Five field robots a year each need a front crossbar that carries a pressure-sensitive safety edge ahead of the wheels.

Datum: bar centre, x across the robot, y forward, z up.
- Two support arms lie on top of the bar at x = ±50. They are 40 mm square tubes, each with an 11 mm hole in its underside above the bar's centreline
- The edge sits on a bought aluminium rail, 24 mm wide and 1,800 mm long, on the bar's front face, with 4.5 mm holes at x = 0, ±420 and ±840
- Bought end buffers plug into a 40 mm square tube with a 32 mm opening
- The robot is 1,760 mm wide over its wheel hubs, and the bar must cover that
- Push of 500 N anywhere along the front
- Rain, mud and stubble

The end buffers call for 40 × 40 × 4 square tube, and S355 comes in that size. Sawn to 1,800 mm, it matches the rail and covers the hubs with 20 mm to spare on each side.

The worst push is at one end, 850 mm from the nearer arm: 500 × 0.85 = 425 N·m. With about 5.5 cm³ in the section that is 77 MPa, so the bar springs back after a knock.

Each arm is held by one M10 screw from below. An 11 mm hole in the top wall takes the screw, and an 18 mm hole opposite lets its head and the key through. The screw then clamps one wall and doesn't squeeze the tube.

The rail's five M4 screws go into threads tapped straight into the 4 mm front wall, nearly six turns each. Powder coating finishes the bar.

The part in FreeCAD (millimetres):

```python
"""Bumper, about its centre. Here z runs across the robot, x forward and y up: the brief's x, y and z are this program's z, x and y."""

import FreeCAD as App
import Part
from FreeCAD import Vector

SPINE = 140
BUMPER = 40
BUMPER_WALL = 4
BUMPER_L = 1800
BUMPER_ARM_X = (SPINE - BUMPER) / 2
EDGE_SCREWS = range(-840, 841, 420)
KEY_HOLE = 18  # lets a screw and its key through the near wall of a tube


def rounded_bar(w, h, r, length):
    """Bar along z, about the origin, with its long edges rounded."""
    box = Part.makeBox(w, h, length, Vector(-w / 2, -h / 2, -length / 2))
    long_edges = [e for e in box.Edges if abs(e.CenterOfMass.z) < 1e-6]
    return box.makeFillet(r, long_edges)


def box_section(w, h, wall, length):
    outer = rounded_bar(w, h, 2 * wall, length)
    inner = rounded_bar(w - 2 * wall, h - 2 * wall, wall, length)
    return outer.cut(inner)


def holes(points, d, normal, reach):
    """Holes at points of a plane, reach deep to both sides of it."""
    return [Part.makeCylinder(d / 2, 2 * reach, p - normal * reach, normal) for p in points]


def wall_holes(points, d, access, depth):
    """Screw holes in the wall of a tube that lies at y = depth, and wider holes opposite them."""
    normal = Vector(0, 1, 0)
    screws = holes([Vector(x, depth, z) for x, z in points], d, normal, 10)
    keys = holes([Vector(x, -depth, z) for x, z in points], access, normal, 10)
    return screws + keys


bar = box_section(BUMPER, BUMPER, BUMPER_WALL, BUMPER_L)
cutters = wall_holes([(0, -BUMPER_ARM_X), (0, BUMPER_ARM_X)], 11, KEY_HOLE, BUMPER / 2)
cutters += holes([Vector(BUMPER / 2, 0, z) for z in EDGE_SCREWS], 4, Vector(1, 0, 0), 10)
bar = bar.cut(cutters)

result = bar
Part.show(result)
```
